- Function: ledge along the inside of an under-bed's long wall; the slats rest on it.
- Datum: the wall's inner face, lower edge, mid-length.
- The wall is plywood and can take screws 15 mm deep. The ledge is glued to it as well.
- Thirteen slats, 75 x 20 mm, lie across at 145 mm pitch. Their ends stop 7 mm from the wall. Each has a 4 x 40 mm screw, 33 mm from the wall.
- Caster blocks at both ends leave 1,861 mm of free length.
- The slats' tops may be no more than 46 mm up, to leave room for a thick mattress.
- Load: a knee, 800 N, close to one slat's end.
- Never seen. Dry, indoors.
- Yearly need: 4,000.

Nobody sees this ledge and its stresses are low, so it is pine. A slat bears on it over 38 mm, and 800 / (75 x 38) gives 0.3 MPa.

The height is 24 mm. With 20 mm slats that puts their tops at 44 mm, under the 46 allowed, and it still takes 20 mm of each slat screw. The width is 45 mm, so those screws stand 12 mm, three diameters, from the free edge.

At 1,857 mm long it has 2 mm of play at each end. It is cut from planed strip and drilled in a jig: thirteen 2.5 mm pilots from above, and six countersunk holes through the width, 340 mm apart, for 60 mm screws into the wall, which also press the glued face home. That pitch keeps the wall screws at least 20 mm along from the slat screws, centre to centre.

The model, in CadQuery:

```python
"""Trundle cleat, centred on the origin: the wall's inner face is at y = -22.5, its lower edge at z = -12."""

import cadquery as cq

DEPTH = 1067
MATTRESS_L, MATTRESS_W = 1905, 990  # the standard twin mattress
EASE = 1.5  # radius on long edges
POST = 42
POST_Y = (DEPTH - POST) / 2
RAIL_T = 25
DECK = 2 * POST_Y - RAIL_T  # clear width between the long rails of the bed above
CLEAT_W = 45
CLEAT_H = 24
CLEAT_SCREWS = 6
CLEAT_SCREW_PITCH = 340
SLATS = 13
SLAT_T = 20
LOWER_PITCH = 145
SLAT_SCREW_Y = DECK / 2 - 28  # from mid-slat to each of its screws; leaves room for a driver beside the wall
STRIP_W = 28
WELL_L, WELL_W = MATTRESS_L + 12, MATTRESS_W + 20  # room for bedding; mattress corners of R50 clear the blocks that join the walls
TRUNDLE_CLEAT_L = WELL_L - 2 * STRIP_W - 4
SCREW_HOLE = 4.5
SINK = 8
PINE_PILOT = 2.5
SLAT_SCREW_L = 40
SLAT_PILOT_DEPTH = SLAT_SCREW_L - SLAT_T + 1

# A planed board along x, with eased edges.
piece = cq.Workplane("XY").box(TRUNDLE_CLEAT_L, CLEAT_W, CLEAT_H).edges("|X").fillet(EASE)

piece = (
    piece.faces(">Y")
    .workplane(origin=(0, 0, 0))
    .rarray(CLEAT_SCREW_PITCH, 1, CLEAT_SCREWS, 1)
    .cskHole(SCREW_HOLE, SINK, 90)
)

piece = (
    piece.faces(">Z")
    .workplane(origin=(0, (WELL_W - CLEAT_W) / 2 - SLAT_SCREW_Y, 0))
    .rarray(LOWER_PITCH, 1, SLATS, 1)
    .hole(PINE_PILOT, SLAT_PILOT_DEPTH)
)

result = piece
```
